Twelve screws hold the shoulder reducer of a painting robot, and their sockets would fill with overspray. This part covers them.

- Reducer flange: 244 mm across, flat, with a fixed collar 206 mm across rising from its middle.
- The screws lie on a 224 mm circle, at 15°, 45° and so on. Each head is 1 mm below the face, in a bore 17 mm across.
- Four M3 threads, 8 mm deep, lie on the same circle at 0°, 90°, 180° and 270°.
- Parts of the moving arm pass 33 mm above the flange face. Its stop pin, with a buffer round it, comes down to 9 mm above that face, but stays outside a radius of 127 mm.
- It carries no load, but sees solvent and wiping, and nothing on it should catch a cloth.
- Fitters take it off to reach the screws, after the upper arm has come off the reducer.
- Quantity: 200 a year.

With no load to carry, this can be a flat ring, laser-cut from 5052 sheet, countersunk in a drill press and painted; no die is needed for 200 a year.

The screw bores reach from 103.5 to 120.5 mm radius. The ring runs from 103.3 to 122 mm, so it covers them fully and ends flush with the flange. Its 206.6 mm opening leaves 0.3 mm all round the collar, enough for paint and easy fitting.

A thickness of 3 mm takes the countersinks of the M3 screws: each cone is about 1.7 mm deep and leaves 1.3 mm below it. The heads end flush, so a cloth slides over them. Rims left sharp by the laser could catch one, though, so the ring's upper edges are broken by 0.5 mm before it is painted. The recessed reducer heads need no relief underneath, and the ring stays 30 mm below the parts of the arm that pass over it. Its edge lies 5 mm inside the path of the stop pin's buffer, and the pin's end passes 6 mm higher than the ring's face.

The part in CadQuery (millimetres):

```python
"""Shoulder ring."""

import cadquery as cq

SCREW, CLEAR = 3, 3.4
SINK = 2.24  # ISO 10642 head over its thread
FLANGE, NOSE = 244, 206
PCD = 224
THICK = 3
RING_EDGE = 0.5  # broken off both upper rims before painting, so that they catch no cloth

result = (
    cq.Workplane("XY")
    .circle(FLANGE / 2)
    .circle((NOSE + 0.6) / 2)
    .extrude(THICK)
    .faces(">Z")
    .edges()
    .chamfer(RING_EDGE)
    .faces(">Z")
    .workplane(origin=(0, 0, THICK))
    .polarArray(PCD / 2, 0, 360, 4)
    .cskHole(CLEAR, SINK * SCREW, 90)
)
```
